- Closes one end of a folded steel front cover and carries its hinge. Datum: the hinge axis.
- The cover's skin, seen from inside: front face 24 ahead of the axis, from a floor 15 below it to 0.2 above it. From there it leans back at 23° to a roof 21 above.
- The cover hangs on a table top whose front edge is 7.5 ahead of the axis and whose underside is 20.5 above it at this end.
- It swings down by 110° and must stop there against that underside.
- A plastic bush, 7.2 across, is the bearing. A washer presses on the inner face, so that friction holds the cover anywhere.
- Moved by a finger; indoors; 400 a year.

A flat plate does everything here: it fills the end of the skin, carries the bush and acts as the stop. I laser cut it from 2.28 mm steel, weld it into the cover and powder coat the whole. The hole is 7.5 mm, which leaves 0.3 mm of play on the bush, part of it taken up by the coating.

The front, floor and roof edges follow the inside of the skin. The rear edge is a straight cut, 20.5 mm from the hinge axis and turned by 110°. When the cover is fully open, that edge lies flat against the underside of the top, so no separate stop is needed.

From there the outline slopes up and forward beneath the top, then rises straight to the roof along the top's front edge. About 4 mm of steel remains around the hole at its nearest point.

The part in FreeCAD (millimetres):

```python
"""Cover end."""

from math import radians, sqrt, tan
import FreeCAD as App
import Part
from FreeCAD import Vector

PLATE, PLATE_R = 3.42, 3
SHEET = 2.28
SKIN, SKIN_R = 1.52, 1.2
WIDTH = 430
DEPTH = 530
HEIGHT = 60
UNDER = HEIGHT - PLATE
SKIRT_X = WIDTH / 2 - PLATE
NOSE, COVER_DROP, COVER_H, COVER_FACE, COVER_SLOPE = 18, 1.5, 39, 17, 23
PIVOT_Y = -257.5
PIVOT_Z = 36
COVER_OPEN = 110
BUSH_T = 2.25
EAR_HOLE = 7.5
COAT_ROOM = 0.25  # beside each bush, for the powder on skirt and cover end
COVER_X = SKIRT_X - BUSH_T - COAT_ROOM
FRONT, ROOF = -DEPTH / 2 - NOSE - PIVOT_Y, HEIGHT - COVER_DROP - PIVOT_Z  # from the pivot
CHIN = ROOF - COVER_H
CREASE = CHIN + COVER_FACE
BROW = FRONT + (ROOF - CREASE) * tan(radians(COVER_SLOPE))
SHUT = FRONT + NOSE  # the cover shuts against the top's front edge
TAIL = UNDER - PIVOT_Z - PLATE_R + sqrt(PLATE_R**2 - (COVER_X - SKIRT_X + PLATE_R) ** 2)  # meets the top when open


def prism(points):
    """A closed outline, one sheet thick."""
    face = Part.Face(Part.makePolygon(points + points[:1]))
    return face.extrude(Vector(0, 0, SHEET))


def cover_outline(inset):
    """The cover's filled section about the pivot, so far inside its outer face."""
    half_crease = radians(COVER_SLOPE / 2)
    half_brow = radians((90 - COVER_SLOPE) / 2)
    outline = prism([
        Vector(2 * TAIL - inset, CHIN + inset, 0),
        Vector(2 * TAIL - inset, ROOF - inset, 0),
        Vector(BROW + inset * tan(half_brow), ROOF - inset, 0),
        Vector(FRONT + inset, CREASE - inset * tan(half_crease), 0),
        Vector(FRONT + inset, CHIN + inset, 0),
    ])
    corners = [e for e in outline.Edges if e.BoundBox.ZLength > SHEET / 2 and e.CenterOfMass.x < SHUT]
    return outline.makeFillet(SKIN_R + SKIN - inset, corners)


opening = App.Rotation(Vector(0, 0, 1), -COVER_OPEN)
heel, toe = (opening.multVec(Vector(y, TAIL, 0)) for y in (TAIL, 0))  # this edge meets the top when open
end = cover_outline(SKIN).common(prism([
    Vector(FRONT, CHIN, 0),
    heel,
    toe,
    Vector(SHUT, TAIL - PLATE, 0),
    Vector(SHUT, ROOF, 0),
    Vector(FRONT, ROOF, 0),
]))
end = end.cut(Part.makeCylinder(EAR_HOLE / 2, SHEET))

result = end.removeSplitter()
Part.show(result)
```
